- Upright of a stationary two-armed stage robot; it carries chest, head and arms. Ten a year, indoors.
- Datum: centre of the base plate's top face; x across, y to the back, z up.
- Base plate: four 9 mm holes at x, y = ±20, for M8 screws from below.
- Chest plate at z = 770: the same four holes, screws from above.
- Four corner brackets on the front and back faces (y = ±40): M6 screws at x = ±20, z = 24.
- A stiffening bar on each side face (x = ±40): M6 screws at y = ±20, z = 82, 402 and 722.
- Leads up to 6 mm thick climb inside. They enter by three 14 mm rubber grommets for a 3 mm wall, in the middle of the front at z = 54, 76 and 98.
- Worst steady load: 72 Nm of forward bending, from two loaded arms held level.

Every side screw lies 20 mm from a centre line, on a face 80 mm wide. That is the pattern of a catalogue 80 x 80 mm profile with two 8 mm slots in each face. Slot nuts then take all the M6 screws without a tapped hole in the sides. Ten lengths a year do not justify a die, so I saw the stock profile in 6063-T6 to 770 mm.

Its four screw ports stand at ±20 and are tapped M8, 20 mm deep, at both ends. If the column tips about its front edge, 72 Nm pulls 72,000 / 133 = 540 N on each rear screw, even without the brackets. That is little for an M8.

Between the ports the hollow core leaves a passage about 43 mm across for the leads. The front wall is 3 mm thick and free of slots over 15.6 mm in the middle, so the three 14 mm grommet holes just fit there. They are drilled after sawing.

The part in CadQuery (millimetres):

```python
"""Column."""

import cadquery as cq

PLATE_Z = 10
PLATE_T = 8
PLATE_TOP = PLATE_Z + PLATE_T
COLUMN, COLUMN_TOP, COLUMN_CORNER = 80, 788, 4  # catalogue profile 80 x 80, light, slot 8
SLOT_X, SLOT_MOUTH, SLOT_LIP, SLOT_WIDTH, SLOT_FLANK, SLOT_DEPTH = 20, 8, 4.5, 20, 7, 12.25  # its T-slots, for M6 nuts
PORT, PORT_D, PORT_THREAD, COLUMN_WALL = 20, 6.8, 20, 3  # its screw ports and wall
COLUMN_CORE = [(7.8, -37), (7.8, -32), (13.8, -26), (13.8, -16.5)]  # an eighth of its hollow
TRUNK_HOLES = (72, 94, 116)
TRUNK_D = 14


def symmetric(half):
    """A whole outline from one half."""
    return [*half, *[(-u, v) for u, v in reversed(half) if u]]


def all_round(side):
    return [p for k in range(4) for p in [((x, y), (-y, x), (-x, -y), (y, -x))[k] for x, y in side]]


def column_section():
    """Outline and core of the slotted profile."""
    face = -COLUMN / 2
    slot = [
        (-SLOT_MOUTH / 2, face),
        (-SLOT_MOUTH / 2, face + SLOT_LIP),
        (-SLOT_WIDTH / 2, face + SLOT_LIP),
        (-SLOT_WIDTH / 2, face + SLOT_FLANK),
        (-SLOT_MOUTH / 2, face + SLOT_DEPTH),
    ]
    half = [(SLOT_X + x, y) for x, y in symmetric(slot)]
    side = lambda h: [(-x, y) for x, y in reversed(h)] + h
    return all_round([*side(half), (-face, face)]), all_round(side(COLUMN_CORE))


COLUMN_LENGTH = COLUMN_TOP - PLATE_TOP

outline, core = column_section()
result = (
    cq.Workplane("XY")
    .polyline(outline)
    .close()
    .extrude(COLUMN_LENGTH)
    .edges("|Z")
    .filter(lambda e: min(abs(e.Center().x), abs(e.Center().y)) > COLUMN / 2 - 1)
    .fillet(COLUMN_CORNER)
    .copyWorkplane(cq.Workplane("XY"))
    .polyline(core)
    .close()
    .cutBlind(COLUMN_LENGTH)
    # screw ports, threaded from both ends
    .copyWorkplane(cq.Workplane("XY"))
    .rarray(2 * PORT, 2 * PORT, 2, 2)
    .circle(PORT_D / 2)
    .cutBlind(COLUMN_LENGTH)
    .copyWorkplane(cq.Workplane("XY"))
    .rarray(2 * PORT, 2 * PORT, 2, 2)
    .circle(8 / 2)
    .cutBlind(PORT_THREAD)
    .copyWorkplane(cq.Workplane("XY", origin=(0, 0, COLUMN_LENGTH)))
    .rarray(2 * PORT, 2 * PORT, 2, 2)
    .circle(8 / 2)
    .cutBlind(-PORT_THREAD)
    # trunk holes, through the front wall only
    .copyWorkplane(cq.Workplane("XZ", origin=(0, -COLUMN / 2, 0)))
    .pushPoints([(0, z - PLATE_TOP) for z in TRUNK_HOLES])
    .circle(TRUNK_D / 2)
    .cutBlind(-2 * COLUMN_WALL)
)
```
